Four small gearboxes in a cleaning robot, two for wheels and two for mops, each need this middle gear, so 120,000 are made a year. It turns on a fixed 2 mm steel pin, which is the datum axis; heights count from the motor's face.

It is driven by an acetal pinion of 13 teeth, module 0.6, shift +0.35, 18.9 mm away at heights 9.2 to 14.4. It drives an acetal wheel of 46 teeth, module 0.8, shift −0.35, 23.2 mm away at heights 3.2 to 9.2. It runs between faces at 3.0 and 14.6. The driving pinion's own wheel, 12.3 mm in radius, fills heights 5.4 to 9.2, and the driven wheel's hub, up to 7.25 mm in radius, rises above 9.2. Peak torque here is 0.21 N m, at up to 610 rpm, greased and enclosed.

The centre distances fix the teeth: 50 of module 0.6 and 12 of module 0.8. What remains is to make both gears in one piece that is strong and round. I mould it in PA6, which runs well against the acetal on both sides.

Twelve teeth would be undercut without a shift of (17 − 12)/17 = 0.29, so the pinion has +0.35 and the wheel −0.35. At peak, the pinion's teeth carry 0.21/0.0048 = 44 N. Over 6 mm of face that is about 30 MPa at the root, acceptable for short stalls. The pinion's tips clear the neighbouring wheel by 0.7 mm.

The wheel is 4 mm wide and starts at height 9.8, which leaves 0.6 mm over the driven gear. It is cored to a 2 mm web, so rim and hub cool evenly. A 6 mm hub takes the thrust, with 0.4 mm of end play in all. The bore is 2.12 mm. The gate sits on a pip on the web, away from the thrust face.

The model, in build123d:

```python
"""Second gear."""

import math
from build123d import *

DRAFT = 0.75
BOSS_D = 6
STAGES = [(0.5, 12, 48), (0.6, 13, 50), (0.8, 12, 46)]
SHIFT = 0.35
BACKLASH = 0.05  # off each tooth
LAYER_A, LAYER_B = (3.2, 9.2), (9.8, 14.4)  # from the motor's face
PIN_D = 2


def polar(r, angle, about=(0, 0)):
    return about[0] + r * math.cos(math.radians(angle)), about[1] + r * math.sin(math.radians(angle))


def tan(angle):
    return math.tan(math.radians(angle))


def outline(*corners):
    """A sketch through corners (x, y), or (x, y, radius) where they are rounded."""
    points = [Vector(c[0], c[1]) for c in corners]
    face = Face(Wire.make_polygon(points))
    if face.normal_at().Z < 0:
        face = Face(Wire.make_polygon(points[::-1]))
    for radius in {c[2] for c in corners if len(c) > 2 and c[2]}:
        spots = [p for p, c in zip(points, corners) if c[2:] == (radius,)]
        face = face.fillet_2d(radius, [v for v in face.vertices() if any((v.center() - p).length < 1e-6 for p in spots)])
    return face


def profile(*corners):
    """A half section (radius, z) to revolve about z."""
    return Plane.XZ * outline(*corners)


def level(sketch, z):
    return Pos(0, 0, z) * sketch


def turned(*corners, at=(0, 0)):
    return Pos(at[0], at[1]) * Solid.revolve(profile(*corners), 360, Axis.Z)


def post(d, z0, z1, at=(0, 0), draft=DRAFT):
    """A round boss or cored hole, d across at z0, narrowing toward z1."""
    return turned((0, z0), (d / 2, z0), (d / 2 - abs(z1 - z0) * tan(draft), z1), (0, z1), at=at)


def pin(d, z0, z1, at=(0, 0)):
    return Solid.make_cylinder(d / 2, abs(z1 - z0), Plane((at[0], at[1], min(z0, z1))))


def boss(at, top, root, d=BOSS_D):
    """A round pip, d across at its free end."""
    return post(d, top, root, at, -DRAFT)


def cut(*solids):
    add(list(solids), mode=Mode.SUBTRACT)


def gear(module, teeth, shift=0):
    """Involute spur gear, 20 degrees, with a tooth on +x."""
    pitch = module * teeth / 2
    base, tip, root = pitch * math.cos(math.radians(20)), pitch + module * (1 + shift), pitch - module * (1.25 - shift)
    involute = lambda r: math.degrees(math.tan(a := math.acos(min(base / r, 1))) - a)
    half = lambda r: math.degrees((module * (math.pi / 2 + 2 * shift * tan(20)) - BACKLASH) / (2 * pitch)) + involute(pitch) - involute(r)
    start = base if base > root + 0.1 * module else root
    radii = [start + (tip - start) * t for t in (0, 0.15, 0.4, 0.7, 1)]
    edges = []
    for k in range(teeth):
        mid, step = 360 * k / teeth, 360 / teeth
        for side in (-1, 1):
            edges.append(Edge.make_spline([Vector(polar(r, mid + side * half(r))) for r in radii]))
            if start > root:
                edges.append(Edge.make_line(polar(root, mid + side * half(start)), polar(start, mid + side * half(start))))
        edges.append(Edge.make_three_point_arc(*[polar(tip, mid + t * half(tip)) for t in (-1, 0, 1)]))
        edges.append(Edge.make_three_point_arc(polar(root, mid + half(start)), polar(root, mid + step / 2), polar(root, mid + step - half(start))))
    return Face(Wire(edges))


def teeth(sketch, z0, z1):
    extrude(level(sketch, z0), amount=z1 - z0, dir=(0, 0, 1))


def web_pocket(r0, r1, z0, z1):
    """Cores a wheel out between hub and rim, from its face z0 to its web z1."""
    return turned((r0, z0), (r1, z0), (r1 - 0.15, z1), (r0 + 0.15, z1))


SECOND_GEAR_GATE = (7.5, 0)

(m1, _, wheel), (m2, pinion, _) = STAGES[1:]
with BuildPart() as second:
    teeth(gear(m2, pinion, SHIFT), LAYER_A[0], LAYER_B[0])
    teeth(gear(m1, wheel, -SHIFT), LAYER_B[0], LAYER_B[1] - 0.6)
    add(pin(6, LAYER_B[0], LAYER_B[1]))
    cut(web_pocket(3, 12.2, LAYER_B[1] - 0.6, LAYER_B[0] + 2), pin(PIN_D + 0.12, 0, 20))
    add(boss(SECOND_GEAR_GATE, LAYER_B[1], LAYER_B[0] + 1, 2.6))

result = second.part
```
